Inside a robot's closed hull the electronics should be built up on the bench and lowered in as one unit. Design the part that carries them; 60 a year.

Datum: hull centre, x right, y forward. Four floor bosses with M4 threads stand at (±102, -80) and (±102, 156). Two cast ribs cross beneath at y = -41 and 33, 2 mm below the bosses' tops. Free room: x = ±120, y from -107 to 169.

Units, with centre and M3 screw spacing in x by y:
- control board (30, -38), 110 x 70
- motor driver (0, 58), 66 x 44
- computer (-42, 128), 58 x 49
- fuse (-101, -40), 0 x 42
- contactor (-72, -45), 0 x 48
- converter (-78, 30), 0 x 66
- radio (52, 132), 58 x 0

The first three are bare boards and need air beneath. All together weigh less than half a kilogram, and the robot shakes.

With only 2 mm above the ribs, a flat plate is the simplest answer: 5052 sheet, 2 mm thick, cut by laser and deburred. It needs no bends.

Four screws at the corners carry the weight, but on their own they leave the middle too free. Plate and units come to at most 0.7 kg, or 6.9 N. Over the 236 mm between the screws, with some 140 mm of width left beside the windows, the sheet sags 5 x 6.9 x 236³ / (384 x 70,000 x 93) = 0.18 mm, and with the sag across it about 0.2 mm. So it rings near 35 Hz, where a shake of 1 g, built up tenfold, uses up the whole 2 mm and knocks the plate on the ribs. So a fifth M4 screw, at (0, 17) between control board and driver, holds the middle.

The long sides still run 236 mm from corner to corner, and each resists with 48 x 70,000 x 47 / 236³ = 12 N/mm. The sheet that ties them to the fifth screw narrows between the windows, from 56 mm at the screw to 27 mm further right, and acts like a strip some 50 mm wide. It adds 3 x 70,000 x 33 / 102³ = 6.5 N/mm. That brings their sag from 0.18 to 0.18 x 12 / 18.5 = 0.12 mm, and the same shake, built up tenfold, moves them 1.2 mm, some 60% of the way to the ribs.

The hull's designer is asked for one more floor boss under this screw: 10 mm across, tapped M4 and level with the other four. At (0, 17) it stands clear of the rib at y = 33.

The plate is 224 x 256 mm with 8 mm corners. It covers all the units and stays inside the free room on every side.

Twenty holes of 4.2 mm take pressed-in M3 fasteners: twelve standoffs for the three bare boards and eight clinch nuts for the cased units. Nobody then has to hold a nut under the plate, and every unit can be changed from above. The five floor holes are 4.5 mm, for M4.

Seven windows with rounded corners take out about 85 g. Those under the control board, driver and computer also let air reach the undersides.

The model, in CadQuery:

```python
"""Board deck."""

import cadquery as cq

DECK_THICK = 2
DECK = [(-112, -90), (112, -90), (112, 166), (-112, 166)]
CORNER_RADIUS = 8
DECK_SCREWS = [(sx * 102, y) for sx in (-1, 1) for y in (-80, 156)] + [(0, 17)]  # the last keeps the middle off the ribs
MOUNTS = {"fuse": ((-101, -40), (0, 42)), "contactor": ((-72, -45), (0, 48)), "converter": ((-78, 30), (0, 66)), "radio": ((52, 132), (58, 0)),
          "driver": ((0, 58), (66, 44)), "computer": ((-42, 128), (58, 49)), "control": ((30, -38), (110, 70)),
          "pump": ((14, 194), (32, 0)), "flow": ((-32, 194), (30, 0)), "gas": ((98, 232), (84, 62))}
CLEARANCE = {3: 3.4, 4: 4.5, 5: 5.5, 6: 6.6, 8: 9}
PRESS_NUT_HOLE = 4.2
SIDES = (-1, 1)


def corners_of(spread, at=(0, 0)):
    """The two or four places of a unit's screws."""
    return sorted({(at[0] + sx * spread[0] / 2, at[1] + sy * spread[1] / 2) for sx in SIDES for sy in SIDES})


def mount_holes(*units):
    return [point for unit in units for point in corners_of(MOUNTS[unit][1], MOUNTS[unit][0])]


DECK_NUTS, DECK_STANDOFFS = mount_holes("fuse", "contactor", "converter", "radio"), mount_holes("driver", "computer", "control")
DECK_WINDOWS = [((30, -38), (90, 50)), ((0, 58), (46, 30)), ((-42, 128), (40, 34)), ((74, 56), (56, 84)), ((-94, 108), (20, 68)), ((-78, 30), (26, 48)), ((-40, -42), (18, 76))]


def carrier(outline, screws, press_holes, windows):
    plate = cq.Workplane("XY").polyline(outline).close().extrude(DECK_THICK).edges("|Z").fillet(CORNER_RADIUS)
    for points, d in ((screws, CLEARANCE[4]), (press_holes, PRESS_NUT_HOLE)):
        plate = plate.cut(cq.Workplane("XY").pushPoints(points).circle(d / 2).extrude(DECK_THICK))
    for at, window in windows:
        plate = plate.cut(
            cq.Workplane("XY").center(*at).rect(*window).extrude(DECK_THICK).edges("|Z").fillet(CORNER_RADIUS)
        )
    return plate


def make_board_deck():
    return carrier(DECK, DECK_SCREWS, DECK_NUTS + DECK_STANDOFFS, DECK_WINDOWS)


result = make_board_deck()
```
